A small motor lies in an open cradle, and something must keep it from sliding out backwards. Measure from the middle of the motor's rear face, along its axis.

The cradle's two flat outsides are 17.3 mm apart. Each carries a hook 4.4 mm wide, 2.8 long and 1.3 high, whose holding face lies 20.1 mm ahead of the datum and looks forward. The gearbox wall stands 24.8 mm ahead. On one side a metal plate lies 9.4 mm from the motor's axis, with a hole for the hook only. The gearbox is bolted to this plate after the part is on. Before that, a cable tie 2.5 mm wide is drawn round the motor and the part, 8 mm ahead of the datum. The plate begins 11.1 mm ahead, so the tie lies clear of it.

The motor's rear boss is 6.1 mm across. Two solder tabs beside one flat leave 14.4 mm between them.

The motor weighs 17 g. The car may hit a wall at 0.6 m/s and stop within 1 mm. It must go on and come off by hand. 8,000 a year.

The crash gives 0.6² / (2 x 0.001) = 180 m/s², so the motor pulls with only 3 N. A thin plastic strip is enough, and it can spring over the hooks without tools while the gearbox is off its plate. Once bolted up, an arm has only 0.15 mm where it must rise 1.3 mm. So the gearbox must be unbolted and the cable tie cut before the strip comes off by hand. I cut it from 0.6 mm PET sheet on a die and bend it hot into a U, with 1.5 mm inside radii.

The thickness comes from the metal plate: the strip's outside lies 8.65 + 0.6 = 9.25 mm from the axis, 0.15 mm clear of it. The width of 12.6 mm passes between the solder tabs with 0.9 mm on each side.

Windows of 4 x 5 mm go over the hooks. Their front edges lie 20.4 mm from the strip's inner back face, 0.3 mm ahead of the hooks' holding faces. At 20.1 mm there would be no play for the hot bends, and a strip that came out a little short wouldn't catch. Beside a window 7.6 mm of strip is left, so two arms carry 3 N on 9 mm², about 0.3 MPa. In a crash the 0.3 mm of play lets the motor strike the strip with 3 x 0.3 = 0.9 N mm. If the arms alone stop it, stretching at about 2200 N/mm, they feel √(2 x 2200 x 0.9) = 63 N, or 7 MPa, and PET bears about 50. Ahead of each window lies 3.2 mm of material to bear on the hook, and the arms end 1.2 mm short of the gearbox. A 6.5 mm hole clears the motor's boss.

The part in OpenSCAD (millimetres):

```openscad
// Motor strap. x runs forward along the motor's axis, and the middle of the motor's rear face lies at x = -51.1.

$fn = 96;

CASE_BACK = -26.3;
CRADLE_WALL = 1;
CRADLE_PLAY = 0.1;
HOOK_X = -31;
MOTOR_FLATS = 15.1;
MOTOR_LENGTH = 25;
MOTOR_BOSS_D = 6.1;
MOTOR_X = CASE_BACK + 0.2;
STRAP_WIDTH = 12.6;
STRAP_THICK = 0.6;
STRAP_BEND = 1.5;
STRAP_END = -27.5;
STRAP_WINDOW = [4, 5];
STRAP_PLAY = 0.3;  // from the hooks' holding faces to the windows' front edges, for the hot bends

inside = MOTOR_FLATS / 2 + CRADLE_PLAY + CRADLE_WALL;
back = MOTOR_X - MOTOR_LENGTH;

// Rounded outline around the motor, grown by more on all sides
module outline(more) {
    offset(r = STRAP_BEND + more)
        translate([back + STRAP_BEND, -inside + STRAP_BEND])
            square([2 * (MOTOR_LENGTH - STRAP_BEND), 2 * (inside - STRAP_BEND)]);
}

// U-shaped band, open to the front
module band() {
    difference() {
        outline(STRAP_THICK);
        outline(0);
        translate([STRAP_END, -2 * inside])
            square([2 * MOTOR_LENGTH, 4 * inside]);
    }
}

module strap() {
    difference() {
        rotate([90, 0, 0])
            linear_extrude(STRAP_WIDTH, center = true)
                band();

        // Windows for the hooks
        translate([HOOK_X + STRAP_PLAY - STRAP_WINDOW[0] / 2, 0, 0])
            cube([STRAP_WINDOW[0], STRAP_WINDOW[1], 4 * inside], center = true);

        // Hole for the motor's boss
        translate([back, 0, 0])
            rotate([0, 90, 0])
                cylinder(r = MOTOR_BOSS_D / 2 + 0.2, h = 4, center = true);
    }
}

strap();
```
